In a magnetic drill the motor and gearbox travel up and down on this part. Datum: middle of its lower front edge; x back, y across, z up.
- It runs 155 mm between two fixed rails, 253 mm long. Their 60° faces leave a groove 11.5 mm deep, 38.5 mm (sharp) at the mouth and 51.8 mm at the bottom. The mouth is at x 13.
- Rack: 14 mm wide, plain face at x 17.1, M6 threads at z 34 and 161.
- Gearbox holder in front: face at x 0.5, M6 threads at y ±31, z 34, and a tongue with round ends, 48 mm wide, 14 high and 1.5 deep, centred there.
- Motor plate on the top end, z 281.5: M6 screws at x 6.5, y ±29.5.
- Tank bracket on the +y edge: M5 screws at x 6.5, z 158 and 201.
- An M6 stop screw at y 14, z 83 projects behind.
- Thrust: 2 kN upward, 67.5 mm in front.
- The frame behind is 81 mm wide. Yearly need: 3,000.

The section is the same from end to end, so it is extruded in aluminium 6061-T6 and sawn to 281.5 mm. The extrusion carries 0.4 mm of stock on the sliding faces, which a 60° cutter finishes. Hard anodising gives them a wearing skin.

The plate is 78 mm wide and 13 mm thick. That thickness lets the holder's screws enter from behind with their heads sunk 8.6 mm, so they pass under the rails. The rack lies in a groove 14.4 mm wide. Its screws come from the front, sunk 10 mm, and 7.1 mm of metal is left under them.

A milled pocket takes the holder's tongue, so the 2 kN thrust goes into its edge and does not shear the screws. They still hold the holder against tilting: 2 kN at 67.5 mm is 135 N·m, and as they sit 14 mm below the holder's top edge, it pulls each of the two with up to 4.8 kN. An M6 screw of class 8.8 has a proof load of 11.6 kN. The stop screw's thread runs right through. Threads in the top end and the side edge take the motor plate and the bracket.

The part in CadQuery (millimetres):

```python
"""Slide."""

from math import radians, tan
import cadquery as cq

PITCH = {5: 0.8, 6: 1}

MAGNET_H = 42
CAPSTAN_X = 71.5
STOP_Y = 14
STOP_Z = 125
SLIDE_X, SLIDE_L, SLIDE_HALF, SLIDE_T = 29.5, 281.5, 39, 13
DOVETAIL_T = 11
DOVETAIL_HALF = 25
DOVETAIL_LAND = 1
DOVETAIL_ANGLE = 60
DOVETAIL_NECK = DOVETAIL_HALF - (DOVETAIL_T - DOVETAIL_LAND) / tan(radians(DOVETAIL_ANGLE))
SLIDE_RELIEFS, RELIEF_DEPTH = [(19, 51), (100, 170)], 0.5
TONGUE_L, TONGUE_W, TONGUE_H = 48, 14, 1.5  # on the holder, sunk in the slide: it squares the holder and takes the thrust
FEED_TEETH, FEED_MODULE, FEED_SHIFT = 13, 1.5, 0.3
FEED_R = FEED_MODULE * FEED_TEETH / 2
RACK_W = 14
RACK_T = 16
RACK_Z = 49
RACK_PLAY = 0.2  # off the pinion's pitch circle, for the tolerances of slide and rails
RACK_X = CAPSTAN_X - FEED_R - RACK_PLAY + FEED_MODULE * (1 - FEED_SHIFT) - RACK_T
RACK_SCREWS = (27, 154)
HOLDER_Z, HOLDER_SCREW_Y, HOLDER_SCREW_Z, PLATE_SCREW_X, PLATE_SCREW_Y = 60, 31, 16, 36, 29.5
BRACKET_SCREW_Z = (200, 243)
RACK_HEADS = [(RACK_Z + z - MAGNET_H, 0) for z in RACK_SCREWS]  # (z, y)
HOLDER_HEADS = [(s * HOLDER_SCREW_Y, HOLDER_Z + HOLDER_SCREW_Z - MAGNET_H) for s in (1, -1)]  # (y, z)
TONGUE_SEAT = RELIEF_DEPTH + TONGUE_H + 0.2
STOP_HEAD = [(STOP_Z - MAGNET_H, STOP_Y)]  # (z, y)
RACK_SINK = 10
HOLDER_SINK = 8.6
STOP_SINK = 10.1


def tapped_hole(d, depth):
    """A blind tapped hole with its drill point, down from the origin."""
    drill_r = round(d - PITCH[d], 1) / 2
    drill_depth = depth + 1.6 * PITCH[d]
    return (
        cq.Workplane("XZ")
        .polyline([
            (0, 0), (d / 2, 0), (d / 2, -depth), (drill_r, -depth), (drill_r, -drill_depth),
            (0, -drill_depth - drill_r * tan(radians(20))),
        ])
        .close()
        .revolve(360, (0, 0, 0), (0, 1, 0))
    )


def slide_section():
    back, groove = SLIDE_T + DOVETAIL_T, RACK_W / 2 + 0.2
    half = [(0, SLIDE_HALF - 0.5), (0.5, SLIDE_HALF), (SLIDE_T - 0.5, SLIDE_HALF), (SLIDE_T, SLIDE_HALF - 0.5),
            (SLIDE_T, DOVETAIL_NECK), (back - DOVETAIL_LAND, DOVETAIL_HALF),
            (back, DOVETAIL_HALF), (back, groove), (RACK_X - SLIDE_X, groove)]
    return half + [(x, -y) for x, y in half[::-1]]


slide = cq.Workplane("XY").polyline(slide_section()).close().extrude(SLIDE_L)

for z0, z1 in SLIDE_RELIEFS:
    slide = slide.cut(
        cq.Workplane("YZ").center(0, (z0 + z1) / 2).rect(2 * SLIDE_HALF + 2, z1 - z0).extrude(RELIEF_DEPTH)
    )

# seat of the holder's tongue
slide = slide.cut(
    cq.Workplane("ZY", origin=(0, 0, HOLDER_Z + HOLDER_SCREW_Z - MAGNET_H))
    .slot2D(TONGUE_L, TONGUE_W, 90)
    .extrude(-TONGUE_SEAT)
)

# screw holes from the front, then from the back
slide = (
    slide
    .copyWorkplane(cq.Workplane("ZY")).pushPoints(RACK_HEADS).cboreHole(6.6, 10.5, RACK_SINK)
    .copyWorkplane(cq.Workplane("ZY")).pushPoints(STOP_HEAD).cboreHole(6, 10.5, STOP_SINK)
    .copyWorkplane(cq.Workplane("YZ", origin=(SLIDE_T, 0, 0))).pushPoints(HOLDER_HEADS)
    .cboreHole(6.6, 10.5, HOLDER_SINK)
)

# tapped holes in the edges
plate_hole = tapped_hole(6, 18.5)
for s in (1, -1):
    slide = slide.cut(plate_hole.translate((PLATE_SCREW_X - SLIDE_X, s * PLATE_SCREW_Y, SLIDE_L)))

bracket_hole = tapped_hole(5, 10).rotate((0, 0, 0), (1, 0, 0), -90)
for z in BRACKET_SCREW_Z:
    slide = slide.cut(bracket_hole.translate((SLIDE_T / 2, SLIDE_HALF, z - MAGNET_H)))

result = slide
```
